Behind the rear seat of an indoor electric vehicle, a battery box has an open end in its frame. Design the panel that closes it and keeps fingers away from the 48 V terminals. Measure from the middle of the opening.

- Opening: 400 wide, 100 high, between square frame bars.
- Four flat plastic ears, one in each corner, carry the panel. Each has a pilot hole for a 2.9 mm tapping screw, at x ±191, y ±41.
- The ears' faces lie 7.2 inside the frame's outer face; the panel mustn't stand out past the frame.
- The nearest part behind the opening is 42 behind the ears' faces.
- It must stand a 100 N push in the middle without touching anything inside or staying bent.
- Removable with a screwdriver. Black, to match the vehicle.
- One a year.

This is a flat guard on four screws, so its thickness is the one thing to settle. I take 3 mm 5052-H32 aluminium, laser-cut and powder-coated black.

Only the corner ears support it, so I treat it as a beam 382 long. A 100 N push gives 100 x 382 / 4 = 9,550 Nmm on a section of 149 mm³, or 64 MPa, about a third of yield. It bends in by about 7 mm, a sixth of the room behind it.

The outline is 399 x 99, which leaves 0.5 all round for the coating and a frame slightly out of square. The corners have a 2 mm radius. Four 3.2 holes pass the tapping screws. On its ears the panel's face lies 4.2 inside the frame's, so nothing catches on its edge.

The model, in CadQuery:

```python
"""Box rear panel."""

import cadquery as cq

RUNNER_X = 210
POST = 20
PANEL_T = 3
EAR_HOLE = 19
BOX_X = (-RUNNER_X, RUNNER_X)
BOX_LEVELS = (600, 720)


def span(ends):
    return ends[-1] - ends[0] - POST


def panel(width, height):
    """The panel for an opening of this size."""
    return (
        cq.Workplane("XY")
        .rect(width - 1, height - 1)
        .extrude(PANEL_T)
        .edges("|Z")
        .fillet(2)
        .cut(
            cq.Workplane("XY")
            .rarray(width + POST - 2 * EAR_HOLE, height + POST - 2 * EAR_HOLE, 2, 2)
            .circle(3.2 / 2)
            .extrude(PANEL_T)
        )
    )


BOX_TIER = span(BOX_LEVELS)
width = span(BOX_X)
height = BOX_TIER

result = panel(width, height)
```
